In each finger of a toy mechanical hand, this part joins the two sides of the first moving segment and carries the pivot of the next one. From the knuckle axis, X forward, the segment's 3 mm side plates stand 10 mm apart inside, with 21.2 x 3.2 mm slots centred at X 15.5; the next segment's sides, also 10 mm apart, turn through 80° on 4.6 mm round holes at X 36.5, and their heels reach 5.65 mm behind that axis. An upright 3 mm post with a 16 mm long tab stands on the centre line at X 20 and holds a return band that must stay above the pivot at full curl, the part behind reaches to X 4, the tendon loads the pivot with 36 N, and 240,000 are needed a year.

One flat piece of 3 mm MDF, laser cut, can be both the cross-member and the pivot, so the finger needs no separate pins.

The body is 10 mm wide and fills the gap between its own sides. A 21 mm tab on each edge passes through a side plate and has a neck for a rubber band. From X 30.55 on, the next segment's sides turn past it, so it narrows to 9.4 mm and clears them by 0.3 mm each.

Two square pins, 3 x 3 mm, reach 9 mm from the centre line. Their diagonal is 4.24 mm, which turns in the 4.6 mm holes. Each takes 18 N about 1.8 mm from its root: 18 x 1.8 / 4.5 = 7 MPa.

The nose runs 4 mm past the pivot. As the finger curls, the return band lies over it and can't slip below the axis. The post stands in a 16.2 x 3.2 mm slot.

The part in FreeCAD (millimetres):

```python
"""Proximal spine."""

import FreeCAD as App
import Part
from FreeCAD import Vector
from math import cos, tan

BOARD, FIT, PLAY = 3, 0.2, 0.3
SLOT = BOARD + FIT
BAND_THICK = 1.2
BAND_WIDE = 1.5
TAB_HEAD = 2
LONG_TAB = 21
SHORT_TAB = 16
PROXIMAL = 36.5
FINGER_GAP = 10
PIN_REACH = 9
SPINE_NOSE = 4
SPINE_TAIL = 4.6
HEEL = 5.65
PROXIMAL_TAB_X = 15.5
PROXIMAL_POST_X = 20


def rounded(points, radii):
    """A closed wire through points, each corner rounded."""
    count = len(points)
    starts, ends, arcs = [], [], []
    for i, point in enumerate(points):
        before = (point - points[i - 1]).normalize()
        after = (points[(i + 1) % count] - point).normalize()
        half = before.getAngle(after) / 2
        back = radii[i] * tan(half)
        start, end = point - before * back, point + after * back
        arc = None
        if radii[i] > 0:
            inward = (after - before).normalize()
            middle = point + inward * (radii[i] / cos(half) - radii[i])
            arc = Part.Arc(start, middle, end).toShape()
        starts.append(start)
        ends.append(end)
        arcs.append(arc)
    edges = []
    for i in range(count):
        if arcs[i]:
            edges.append(arcs[i])
        edges.append(Part.LineSegment(ends[i], starts[(i + 1) % count]).toShape())
    return Part.Wire(edges)


def outline(corners):
    """A plate inside a list of corners."""
    points = [Vector(c[0], c[1], -HALF) for c in corners]
    radii = [c[2] if len(c) > 2 else 0 for c in corners]
    return Part.Face(rounded(points, radii)).extrude(Vector(0, 0, BOARD))


def make_tab(length, grip, seat=BAND_WIDE, head=TAB_HEAD):
    """A tab along +y that passes through grip; behind its head is a neck for a band. It ends in two ears."""
    x, waist, top = length / 2, (length - 2 * BAND_THICK) / 2, grip + seat + head
    half = [(x, -0.5), (x, grip), (waist, grip), (waist, grip + seat), (x, grip + seat), (x, top, head - 0.5)]
    half += [(BOARD / 2, top, head - 0.5), (BOARD / 2, grip + seat, 0.4)]
    return outline(half + [(-c[0], *c[1:]) for c in reversed(half)])


HALF = BOARD / 2


def spine(start, end, gap, tab, tab_x, post_x, pin_x):
    """The plate between a segment's sides; at pin_x it carries the pins that the next segment turns on."""
    plate = Part.makeBox(end - start, gap, BOARD, Vector(start, -gap / 2, -HALF))
    parts = []
    for side, turn in ((1, 0), (-1, 180)):
        piece = make_tab(tab, BOARD).rotated(Vector(0, 0, 0), Vector(0, 0, 1), turn)
        parts.append(piece.translated(Vector(tab_x, side * gap / 2, 0)))

    nose_wide = FINGER_GAP - 2 * PLAY
    parts.append(Part.makeBox(pin_x + SPINE_NOSE - end, nose_wide, BOARD, Vector(end, -nose_wide / 2, -HALF)))
    parts.append(outline([
        (pin_x - HALF, -PIN_REACH, 1),
        (pin_x + HALF, -PIN_REACH, 1),
        (pin_x + HALF, PIN_REACH, 1),
        (pin_x - HALF, PIN_REACH, 1),
    ]))

    post = SHORT_TAB + FIT
    slot = Part.makeBox(post, SLOT, BOARD + 2, Vector(post_x - post / 2, -SLOT / 2, -HALF - 1))
    return plate.multiFuse(parts).cut(slot).removeSplitter()


result = spine(SPINE_TAIL, PROXIMAL - HEEL - PLAY, FINGER_GAP, LONG_TAB, PROXIMAL_TAB_X, PROXIMAL_POST_X, PROXIMAL)
Part.show(result)
```
